This part is the air motor for one thumb joint of a therapy glove. It lengthens under pressure to bend the joint and shortens under suction to straighten it.

- Its working length lies between two holders. At rest (66° bend) its ends are 37.4 mm apart. From the line between them, the near axis rises 36° and the far axis falls 30°, in one plane.
- With the thumb straight, the ends are 16.3 mm apart and in line. It must stop the stroke there.
- At each end it fits a rigid PVC spigot, 9.8 mm across with a 10.2 mm bead, in a holder with an 11.4 mm opening. The spigot is 5.7 mm long, and its inner end lies 6 mm from the working length.
- On the straight thumb its axis runs 8.2 mm above the cloth.
- Air at +100 and −60 kPa; about 13 N of thrust wanted.
- Airtight, flexed at every stroke up to 80° of bend.
- 20,000 a year.

Thrust sets the diameter. Crests of 16 mm just clear the cloth, and with 11.1 mm roots and a 0.6 mm wall the mean diameter is 13 mm: 0.1 N/mm² × 133 mm² = 13 N.

The straight position sets the number of folds. Sucked shut, a fold takes about 1.6 mm, so ten make 16 mm in the 16.3 mm gap and end the stroke.

Polyether TPU of Shore A 75 flexes and can be solvent-cemented to PVC. It is injection-moulded on two cores, which size both neck bores at 9.9 mm; the spigot's bead then stretches the neck by 3%. The folds must strip off the cores. The neck passes over a 14.8 mm core crest, a stretch of 14.8 / 9.9, just under half.

The part is moulded in its rest curve, arched 10.5 mm above the line between its ends. Crests and roots are rounded to 0.5 mm at mid-wall. Flex life is to be tested.

The model, in FreeCAD:

```python
"""Thumb bellows."""

import math
import FreeCAD as App
import Part
from FreeCAD import Vector

PLAY = 0.1
CLOTH = 1.5
SQUEEZE = 0.3  # by which a seam or a sewn foot presses into it
LAYER = CLOTH - SQUEEZE  # every seam of a digit is a lap: of two layers, the inner lies so far inside the outer
CREST_D, BELLOWS_WALL = 16, 0.6
NECK_D = 11.1  # roots and necks alike; they stretch by less than half as they strip over the core's crests
FOLD_R, NECK_L = 0.5, 6  # of the wall's middle at crest and root; a neck's bond
ANCHOR_L = 18
CHAIN_Z = 8.5

BEND = 66
BEFORE = 15.5  # from the wearer's joint back to the middle of an anchor
AFTER = 19  # and on to the next
FOLDS = 10  # of the bellows; sucked shut to 1.6 each, they fill the gap of the straight joint and end the opening stroke
ARCH = 10.5  # of the bellows, over the line between its necks
FOLLOW = 0.25  # share by which the folds turn with the arch; for the rest they slide on each other
WIDE = 12  # radius inside the outer layer of cloth


def bellows_line():
    """The centre line of the folds, from neck to neck, and its directions at both ends."""
    chain = WIDE + LAYER + CHAIN_Z
    ahead = Vector(0, 1, 0)
    near = Vector(0, ANCHOR_L / 2 + PLAY, 0)
    joint = App.Placement(Vector(0, BEFORE, -chain), App.Rotation(Vector(1, 0, 0), -BEND))
    far = joint.multVec(Vector(0, AFTER - ANCHOR_L / 2 - PLAY, chain))
    here = App.Rotation(far - near, ahead)
    first = here.multVec(ahead)
    last = here.multVec(joint.Rotation.multVec(ahead))

    end = Vector(0, (far - near).Length, 0)
    middle = end * 0.5 + Vector(0, 0, ARCH)
    span = middle.Length
    poles = [
        Vector(0, 0, 0),
        first * (span / 3),
        middle - ahead * (span / 3),
        middle + ahead * (span / 3),
        end - last * (span / 3),
        end,
    ]
    line = Part.BSplineCurve()
    line.buildFromPolesMultsKnots(poles, [4, 2, 4], [0, span, 2 * span], False, 3)
    return line, first, last


line, first, last = bellows_line()
length = line.length()


def fold_frame(fold):
    """The plane of a root, or half a fold further that of a crest."""
    t = fold / FOLDS
    even = first * (1 - t) + last * t
    even.normalize()
    origin, along = line.getD1(line.parameterAtDistance(length * t))
    along.normalize()
    return App.Placement(origin, App.Rotation(Vector(0, 0, 1), along * FOLLOW + even * (1 - FOLLOW)))


def ring(at, radius, z):
    return Part.makeCircle(radius, Vector(0, 0, z)).transformed(at.toMatrix())


def bellows_skin(inside=False):
    """The faces of the outer or the inner skin, and its two end rings: straight necks and flanks, round crests and roots."""
    out = -BELLOWS_WALL / 2 if inside else BELLOWS_WALL / 2
    root, crest = ((d - BELLOWS_WALL) / 2 for d in (NECK_D, CREST_D))
    run, rise = length / FOLDS / 2, crest - root - 2 * FOLD_R
    steep = math.atan2(rise, run) + math.asin(2 * FOLD_R / math.hypot(run, rise))

    def bend(fold, radius, side, start=-1, end=1):
        """A crest (side 1) or a root (-1): the ring before it, its face and the ring after it."""
        at, r = fold_frame(fold), FOLD_R + side * out
        arc = [
            Vector(radius - side * (FOLD_R - r * math.cos(steep * share)), 0, r * math.sin(steep * share))
            for share in (start, (start + end) / 2, end)
        ]
        face = Part.Arc(*arc).toShape().revolve(Vector(0, 0, 0), Vector(0, 0, 1), 360)
        return ring(at, arc[0].x, arc[0].z), face.transformed(at.toMatrix()), ring(at, arc[2].x, arc[2].z)

    folded = [bend(n / 2, crest, 1) if n % 2 else bend(n / 2, root, -1) for n in range(1, 2 * FOLDS)]
    bends = [bend(0, root, -1, start=0), *folded, bend(FOLDS, root, -1, end=0)]
    ends = [ring(fold_frame(fold), root + out, side * NECK_L) for fold, side in ((0, -1), (FOLDS, 1))]
    rings = [ends[0]]
    for before, _, after in bends:
        rings += [before, after]
    rings.append(ends[1])
    flanks = [Part.makeRuledSurface(a, b) for a, b in zip(rings[::2], rings[1::2])]
    return [face for _, face, _ in bends] + flanks, ends


outside, rims = bellows_skin()
inside, bores = bellows_skin(inside=True)
lips = [Part.makeRuledSurface(a, b) for a, b in zip(rims, bores)]

skin = Part.makeCompound(outside + inside + lips)
skin.sewShape()

result = Part.makeSolid(skin.Shells[0])
Part.show(result)
```
